Beside a robot's guard, an operator's button station has to stand out sideways from a fence post. This part carries it. The post is a 60 mm square tube with 3 mm walls and 6 mm corner radii. It is anchored to the floor at its foot. The arm's middle is 1,270 mm above the floor, and the next post stands 2,190 mm clear on the station's side. Measured from the post's side, the station runs from 240 to 840 mm. Its back has two M6 threads, 14 mm deep, at 340 and 740 mm. Its emergency stop is at 780 mm, and a hasty hand may push there with 300 N, backward and down at 45°. The station weighs about 1.6 kg and shouldn't give more than 5 mm under that push. It stays on the post for good. Indoors, 12 a year.

The push on the stop button sets the section and the length. It runs along the diagonal of a 30 mm square bar of S355. A bar of 780 mm, ending level with the button, would itself give only 300 × 780³ / (3 × 210,000 × 67,500) = 3.3 mm. But the post gives too, and the wire mesh hardly holds it. The push's backward part, 212 N, would twist it, which moves the button 212 × 810 × 1,270 / (81,000 × 571,000) × 810 = 3.8 mm, and bend it by 212 × 1,270³ / (3 × 210,000 × 351,000) = 2.0 mm. With the bar's own 2.4 mm that way, the button would go back about 8 mm, against the 5 mm allowed.

So the bar is 2,185 mm long, and its far end is screwed to the next post. Held at both ends, it gives at most 300 × 780² × 1,410² / (3 × 210,000 × 67,500 × 2,190) = 3.9 mm, which is 2.8 mm down and 2.8 mm back. The two posts take 136 and 76 N of the backward part and lean 1.3 and 0.7 mm, which adds 1.1 mm at the button. In all it moves √(2.8² + 3.9²) = 4.8 mm, within the 5 mm. The bar sees at most 1.41 × 300 × 780 × 1,410 / (2,190 × 4,500) = 47 MPa. A 20 mm bar would give 20 mm.

A 30 mm length of 40 × 40 × 4 mm steel angle holds the far end, with one M6 screw in each leg. It sits under the bar, because a screw behind the bar's end couldn't be reached. An M6 × 45 screw with a washer goes up through the angle and the bar to a nut on top. Its hole in the angle is a slot, 6.6 × 15 mm along the bar, which takes up the posts' spacing. An M6 × 20 screw holds the other leg to the post. The post's designer is asked for an M6 rivet nut there, in a 9 mm hole in the next post's side, 1,233 mm above the floor and 9 mm from the post's middle toward the operator.

The bar runs behind the whole station, so the push doesn't act beyond its support and nothing overhangs.

A solid bar costs one saw cut and can be clamped through without crushing, which a thin tube couldn't. Two 6.6 mm holes run straight across it at 340 and 740 mm. M6 × 40 screws from behind reach 10 mm into the station's threads. A third 6.6 mm hole, for the angle, runs upright through the bar at 2,165 mm. The near end is sawn square and welded to the post, where 30 mm fits on the 48 mm flat. It is painted together with the post.

The part in OpenSCAD (millimetres):

```openscad
// Station arm. Its end at x = 0 is welded to a fence post; an angle under the other end holds it to the next post.

$fn = 96;
eps = 0.01;

CLEAR_M6 = 6.6;  // clearance hole, ISO 273 medium
FENCE_POST = [60, 60, 3];
STATION_ARM = 30;  // square bar
STATION_ARM_LENGTH = 2185;
STATION_SCREWS = [-370, -770];  // M6
STATION_ANGLE_SCREW = 20;  // M6, from the far end

// Clearance hole through the bar, along z.
module screw_hole() {
    cylinder(d = CLEAR_M6, h = STATION_ARM + 2 * eps, center = true);
}

difference() {
    translate([0, -STATION_ARM / 2, -STATION_ARM / 2])
        cube([STATION_ARM_LENGTH, STATION_ARM, STATION_ARM]);

    for (x = STATION_SCREWS)
        translate([-FENCE_POST[0] / 2 - x, 0, 0])
            rotate([90, 0, 0])
                screw_hole();

    translate([STATION_ARM_LENGTH - STATION_ANGLE_SCREW, 0, 0])
        screw_hole();
}
```
